We need 48 of these a year. A pair of them holds the foot of a hydraulic cylinder that swings an arm.

The pin is 25 mm thick and lies level, 60 mm above a beam of 100 x 100 tube with 8 mm outer corners, straight over its middle. The cylinder's eye is 30 wide. Each lug's inner face stands 65 from the eye's middle; from there a 50 mm boss of the same bore reaches in toward the eye. The pin's head and clip leave 155 over both lugs.

The cylinder pushes with up to 17.7 kN and pulls with 11.3 kN, shared by the two lugs. It leans back from upright by 18° at one end of its stroke and 29° at the other. It moves several times an hour, in a wet and gritty shop.

Each lug takes half the push, 8.8 kN. On a 25 mm pin in 12 mm plate that is 8,800 / (25 × 12) = 29 MPa, before the boss takes its share. Two 12 mm plates also make 154 over the outside, which the pin's 155 just allows.

I cut the lug by laser from S235 plate, which welds well to the tube. It is 76 wide, so its foot stays on the flat of the beam between the rounded corners, which is 84.

Leaning 29°, the cylinder pushes each lug forward with 4.3 kN, 60 mm above the weld. In a section 76 wide and 12 thick that bends with 22 MPa.

The hole is 25.3, and 25 mm of plate remain above it for the pull. The top corners are rounded by 30, roughly following the boss.

The model, in build123d:

```python
"""Cylinder lug, drawn lying flat: the origin is on the pin's axis, y points up from the beam and z runs through the plate."""

from build123d import *

BEAM = (100, 100, 4, 8)
BEAM_AT = (50, 420)
ARM_IN, ARM_T = 65, 12
CYLINDER_FOOT = (50, 530)
EYE_W = 30
PIN_BOSS = (50, 25.3, ARM_IN - EYE_W / 2 - 1)


def outline(points):
    """A face through corners (x, y), or (x, y, radius) where they are rounded."""
    with BuildSketch() as sketch:
        with BuildLine():
            Polyline(*[p[:2] for p in points], close=True)
        make_face()
        for x, y, radius in (p for p in points if len(p) == 3):
            fillet(sketch.vertices().sort_by_distance((x, y, 0))[0], radius)
    face = sketch.sketch.face()
    return face if face.normal_at().Z > 0 else -face


def circles(d, points):
    with Locations(*points):
        Circle(d / 2, mode=Mode.SUBTRACT)


rise = CYLINDER_FOOT[1] - BEAM_AT[1] - BEAM[1] / 2
with BuildPart() as lug:
    with BuildSketch():
        add(outline([(-38, -rise), (38, -rise), (38, 38, 30), (-38, 38, 30)]))
        circles(PIN_BOSS[1], [(0, 0)])
    extrude(amount=ARM_T)

result = lug.part
```
